- Covers the filters of a pool robot and opens forward by 100 degrees; 20,000 needed yearly.
- Datum: hinge axis. Distances are mm behind it and above (+) or below (−) it; x from the centre.
- Hinge: two knuckles 8 wide at x ±25, with 2.5 mm pins 16 long. Their feet reach 20.5 behind, with tops at −6 and a screw head up to −3.6, 16 behind.
- It rests on a deck 11.5 below the axis that falls 0.078 per mm to the tail. The deck's opening reaches x ±112, and runs from 52 behind at the stays to 253 behind.
- A fixed six-sided outlet stands through it: half widths 26, 55 and 32 at 23, 48 and 95 behind, less 2.7 all round.
- Two stays seat at −19.5, each with 3.5 mm screws at x ±91.5 and ±104.5, 89 behind. Open, they hook under the deck about 48 from the axis.
- A latch seats at −20.5, with 3.5 mm screws at x ±22, 225 behind. Its tab, 96 wide, rises 243 to 247 behind and moves 4 forward.
- Load: 50 N on the free edge, 275 behind, with the lid open.
- Sun and pool water.

The open lid is a long lever: 50 N x 275 mm = 13.8 N m, which two stays 48 mm from the hinge hold with about 140 N each. A plain 2.5 mm skin with a large hole near its hinge would twist there. Ribs 1.5 mm thick therefore run round the outlet to the stays' seats. They begin 7 mm behind the hinge lugs, and the skin alone bridges that gap. The edge may still give about 30 mm, to be tested. The ribs also trap some air until the robot tilts.

ASA stands the sun. The outside lies in the cavity, and ribs and bosses draw from the core. Draft thickens the deepest ribs from 1.5 to nearly 2 mm at the skin, 80% of its 2.5 mm where about 60% is usual, so sink marks may show on the visible face. The cavity therefore needs a fine matt texture, not a polish, to hide them.

Each knuckle sits between two lugs with 0.3 mm of play a side. Their 2.7 mm bores run across the draw, so two slides form them. A raised collar surrounds the outlet with 0.7 mm of gap. A slot 97.2 mm wide leaves the latch's tab room to move.

CAD program (CadQuery, mm):

```python
"""Lid, shut. The hinge axis, from which the brief measures, lies at y = 51, z = 238.5; y runs to the tail and z up."""

import math
import cadquery as cq

WALL = 2.5
DRAFT, FINE_DRAFT = 1, 0.6  # degrees: on housings; on ribs, bosses and screw holes
SIDES = (1, -1)
SMALL, MID, BIG = 2.9, 3.5, 4.2  # thread-forming screws, ISO 7049 sizes
PILOT = {SMALL: 2.3, MID: 2.8, BIG: 3.3}
BOSS = {SMALL: 6.4, MID: 7.4, BIG: 8.6}
SKIRT = (110, 0.25, [(0, -67, 70), (158, -62, 35), (177, 80, 70), (164, 357, 40), (0, 364, 70)])
CREASE = (201, 0.25, [(0, -33, 65), (141, -26, 33), (165, 85, 70), (157, 345, 38), (0, 353, 70)])
CROWN = (266, 0.08, [(0, 42, 45), (118, 46, 22), (132, 100, 28), (124, 309, 34), (0, 317, 60)])
ROOF_X = (0, 60, 100, 122, 142, 165)
ROOF = [  # y, then the height at each ROOF_X
    (-25, 228, 227.5, 226.5, 225, 221, 210),
    (5, 235.5, 235, 234, 232.5, 227, 213),
    (45, 244, 243, 241, 237.5, 229, 212),
    (100, 250, 248, 243, 236.5, 225, 205),
    (150, 250.5, 248, 242, 234.5, 220, 197),
    (200, 247.5, 245, 238.5, 230, 214, 190),
    (250, 241, 239, 233, 225, 208, 183),
    (285, 233, 231, 226.5, 219, 202, 176),
    (315, 219, 217.5, 214, 206, 188, 162),
    (350, 190, 189, 186, 178, 160, 134)]
SEAM = (231, 0.078)
SEAM_GAP = 0.7
LID_EDGE = [(49, 45.5, 2), (53, 58.5, 2), (66, 64.5, 2), (108, 101, 8), (170, 127, 0), (170, 370, 0)]
RECESS = [(80, 186, 16), (94, 150, 14), (112, 124, 12), (175, 70, 0), (175, 360, 0), (77, 360, 0)]  # in each shoulder of the lid
RECESS_FLOOR = (248, 0.07, 0.05)  # z at the origin, its fall along y and along x
RECESS_FLANK = [(0, 9), (0.8, 4), (4, -1), (12, -8), (26, -24)]  # height over the floor, inset
COLLAR = (264.3, 0.1, [(26, 74, 3), (55, 99, 3), (32, 146, 3)])  # round the outlet
LID_LIP = [(236, -0.13, [(52, 41, 3), (57, 67, 3)]), (239.3, -0.13, [(43, 54, 2), (46, 60, 2)])]  # the bevelled band along the lid's front edge: its foot and its top
COLLAR_HIGH = 18
COLLAR_SPREAD = 19
COLLAR_RIM = 2
HINGE_X = 25
HINGE_Y = 51
HINGE_Z = 238.5
HINGE_WIDE = 8
HINGE_PIN = (2.5, 16)
STAY_X = 98
STAY_R = 56.5
STAY_FOOT_Z = 219
STAY_SCREWS = (6.5, 140)
LID_RIB_THICK, LID_RIB_POST, LID_RIB_X, LID_RIB_Y = 1.5, 2.2, (50, 60), (63, 72, 99)  # the ribs under the lid, and the posts in which they meet
LID_RIB_Z = (235, 233.5, 227, 224.5)  # their lower edges: behind the lugs, over the knuckles' feet, over the deck, beside the outlet
TAB_WIDE = 96
TAB_Y = 297.6
TAB_THICK = 3.6
LATCH_FOOT_Z = 218
LATCH_SCREWS = (22, 276)


def lean(height, degrees=DRAFT):
    return abs(height) * math.tan(math.radians(degrees))


def cone(d, z0, z1, degrees=FINE_DRAFT, at=(0, 0)):
    """A boss or core pin of diameter d at z0, which narrows toward z1; negative degrees widen it."""
    return cq.Solid.makeCone(d / 2, d / 2 - lean(z1 - z0, degrees), abs(z1 - z0), cq.Vector(*at, z0), cq.Vector(0, 0, z1 - z0))


def ruled(*wires):
    return cq.Solid.makeLoft(list(wires), True)


def prism(wire, way):
    return cq.Solid.extrudeLinear(cq.Face.makeFromWires(wire), cq.Vector(*way))


def blended(loop, inset=0, place=lambda u, v: (u, v, 0)):
    """A closed outline through (u, v, blend) corners in anticlockwise order, each rounded over its blend."""
    ways = [(cq.Vector(*b[:2]) - cq.Vector(*a[:2])).normalized() for a, b in zip(loop, loop[1:] + loop[:1])]
    bends = []
    for (u, v, blend), into, out in zip(loop, ways[-1:] + ways, ways):
        mitre = inset / (1 + into.dot(out))
        tip = cq.Vector(u, v) + cq.Vector(0, 0, 1).cross(into + out) * mitre
        blend = blend and max(blend - mitre * into.cross(out).z, 0.4)
        bends.append([cq.Vector(*place(p.x, p.y)) for p in (tip - into * blend, tip, tip + out * blend)])
    edges = []
    for bend, following in zip(bends, bends[1:] + bends[:1]):
        if bend[0] != bend[2]:
            edges.append(cq.Edge.makeBezier(bend))
        edges.append(cq.Edge.makeLine(bend[2], following[0]))
    return cq.Wire.assembleEdges(edges)


def both_halves(corners):
    return [*corners, *[(-u, v, blend) for u, v, blend in reversed(corners) if u]]


def ring(z, fall, corners, inset=0, drop=0):
    """A symmetric outline in plan, on a plane that is z high at y = 0 and falls toward the tail."""
    return blended(both_halves(corners), inset, lambda x, y: (x, y, z - drop - fall * y))


def block(x0, x1, y0, y1, z0, z1, degrees=DRAFT):
    """A block of that size at z0, which narrows toward z1; negative degrees widen it."""
    loop = [(x1, y0, 0), (x1, y1, 0), (x0, y1, 0), (x0, y0, 0)]
    return ruled(*[blended(loop, lean(z - z0, degrees), lambda x, y: (x, y, z)) for z in (z0, z1)])


def pair(shape):
    return [shape, shape.mirror("YZ")]


def paired(points):
    return [(side * x, y) for x, y in points for side in SIDES]


def gusset(start, end, thick, root, edge):
    """A rib that hangs from z = root, from start to end in plan, its lower edge through heights at even steps along it; it is so thick at its lowest, with draft."""
    way = cq.Vector(*end) - cq.Vector(*start)
    steps = [way.Length * k / (len(edge) - 1) for k in range(len(edge))]
    profile = [(-lean(edge[0] - root), root), *zip(steps, edge), (way.Length + lean(edge[-1] - root), root)]
    sides = [cq.Wire.makePolygon([cq.Vector(u, side * (thick / 2 + lean(z - min(edge), FINE_DRAFT)), z) for u, z in profile], close=True) for side in SIDES]
    return ruled(*sides).moved(cq.Location(cq.Vector(*start), cq.Vector(0, 0, 1), math.degrees(math.atan2(way.y, way.x))))


def pilot(screw, z0, z1, at=(0, 0)):
    """The cored hole for a thread-forming screw, up from its mouth at z0, with a lead-in."""
    r = PILOT[screw] / 2
    steps = [(0, z0), (r + 0.5, z0), (r + 0.06, z0 + 0.5), (r + 0.06 - lean(z1 - z0, FINE_DRAFT), z1), (0, z1)]
    return cq.Workplane("XZ", origin=(*at, 0)).polyline(steps).close().revolve(360, (0, 0, 0), (0, 1, 0))


def boss(screw, tip, root, at=(0, 0)):
    return cone(BOSS[screw], tip, root, -FINE_DRAFT, at)


STAY_HOLES = paired([(STAY_X + way * STAY_SCREWS[0], STAY_SCREWS[1]) for way in SIDES])


def flanks(depth):
    return ruled(*[ring(*level, depth, depth / 2) for level in (SKIRT, CREASE, CROWN)])


def sky():
    """All that lies above the roof."""
    across = [-x for x in ROOF_X[:0:-1]] + list(ROOF_X)
    rows = [cq.Edge.makeSpline([cq.Vector(x, y, z) for x, z in zip(across, heights[:0:-1] + heights)], parameters=across) for y, *heights in ROOF]
    roof = cq.Face.makeSplineApprox([[row.positionAt(k / 24) for k in range(25)] for row in rows], tol=0.05, maxDeg=3)
    return cq.Solid.extrudeLinear(roof, cq.Vector(0, 0, 120))


def skin(depth):
    return cq.Workplane(obj=flanks(depth)).cut(sky().moved(cq.Location(cq.Vector(0, 0, -1.12 * depth))))


def recess(depth):
    z, along, across = RECESS_FLOOR
    return cq.Solid.makeLoft([blended(RECESS, inset - depth / 2, lambda x, y: (x, y, z - along * y - across * x + rise - depth)) for rise, inset in RECESS_FLANK])


def lid_body(depth):
    collar = ruled(ring(*COLLAR, 1.3 * depth - COLLAR_SPREAD, COLLAR_HIGH), ring(*COLLAR, 1.3 * depth))
    return skin(depth).cut(cq.Workplane().add(pair(recess(depth)))).union(collar)


def lid_lip(drop):
    return ruled(*[ring(*level, 0, drop) for level in LID_LIP])


def hinge_bore():
    start = HINGE_X - 10
    return cq.Workplane("YZ", origin=(start, HINGE_Y, HINGE_Z)).circle((HINGE_PIN[0] + 0.2) / 2).extrude(200 - start).val()


def lid_ribs():
    """They run from just behind the hinge's lugs round the outlet to the stays' seats, and carry a push on the open lid."""
    (inner, outer), (first, second, third), (high, over_foot, over_deck, low) = LID_RIB_X, LID_RIB_Y, LID_RIB_Z
    seat, corner, root = (STAY_X, HINGE_Y + STAY_R), (outer, third), COLLAR[0]
    rib = lambda start, end, *edge: gusset(start, end, LID_RIB_THICK, root, edge)
    across = [rib((-inner, first), (inner, first), high, high), rib((-outer, second), (outer, second), over_deck, over_foot, over_foot, over_foot, over_deck)]
    behind_lugs = [rib((x, first), (x, second), high, high) for x in (HINGE_X + way * (HINGE_WIDE / 2 + 2) for way in SIDES)]
    to_seat = [rib((inner, first), seat, high, over_deck, low), rib((outer, second), corner, over_deck, low),
               rib(corner, seat, low, low), rib(corner, (STAY_X - STAY_SCREWS[0], STAY_SCREWS[1]), low, low)]
    posts = [cone(LID_RIB_POST, z, root, -FINE_DRAFT, at) for z, at in ((high, (inner, first)), (over_deck, (outer, second)), (low, corner))]
    return across + [shape for one in behind_lugs + to_seat + posts for shape in pair(one)]


lug = [(HINGE_Y - 3.4, HINGE_Z + 5.2, 0), (HINGE_Y - 2.8, HINGE_Z - 2.8, 2.4), (HINGE_Y + 2.8, HINGE_Z - 2.8, 2.4), (HINGE_Y + 4, HINGE_Z + 5.8, 0)]
lugs = [shape for way in SIDES for shape in pair(ruled(*[
    blended(lug, 0, lambda y, z: (HINGE_X + way * (HINGE_WIDE / 2 + out - (z - HINGE_Z) * taper), y, z))
    for out, taper in ((0.3, 0.012), (2.7, -0.012))]))]
screws = paired([LATCH_SCREWS])
stay_seat = block(STAY_X - 0.8, STAY_X + 0.8, HINGE_Y + STAY_R - 1, STAY_SCREWS[1] + 0.8, STAY_FOOT_Z, 250, -FINE_DRAFT).fuse(
    block(STAY_X - 4, STAY_X + 4, STAY_SCREWS[1] - 0.8, STAY_SCREWS[1] + 0.8, STAY_FOOT_Z, 250, -FINE_DRAFT)).clean()
stay_seats = [*pair(stay_seat), *[boss(MID, STAY_FOOT_Z, 250, at) for at in STAY_HOLES]]

cavity = lid_body(WALL)
mid_skin = skin(WALL / 2).val()
mid_body = lid_body(WALL / 2).val()

lid = (
    lid_body(0)
    .union(lid_lip(0))
    .intersect(prism(ring(*SEAM, LID_EDGE, SEAM_GAP), (0, 0, 60)))
    .cut(cavity)
    .cut(lid_lip(WALL + 0.6))
    .union(cq.Workplane().add(lugs))
    .union(cq.Workplane().add([boss(MID, LATCH_FOOT_Z, 245, at).intersect(mid_skin) for at in screws]))
    .union(cq.Workplane().add([shape.intersect(mid_body) for shape in stay_seats]))
    .union(cq.Workplane().add([shape.intersect(mid_body) for shape in lid_ribs()]))
    .cut(prism(ring(*COLLAR, COLLAR_RIM, -2), (0, 0, -12)))
    .cut(
        cq.Workplane()
        .box(TAB_WIDE + 1.2, TAB_THICK + 4.8, 25, centered=(True, False, False))
        .translate((0, TAB_Y - TAB_THICK - 4.2, 215))
    )
    .cut(cq.Workplane().add(pair(hinge_bore())))
)
for at in screws:
    lid = lid.cut(pilot(MID, LATCH_FOOT_Z, LATCH_FOOT_Z + 13, at))
for at in STAY_HOLES:
    core = cq.Workplane("XY", origin=(*at, STAY_FOOT_Z)).circle(PILOT[MID] / 2).extrude(250 - STAY_FOOT_Z).intersect(cavity)
    lid = lid.cut(pilot(MID, STAY_FOOT_Z, core.val().BoundingBox().zmax - 1, at))

result = lid
```
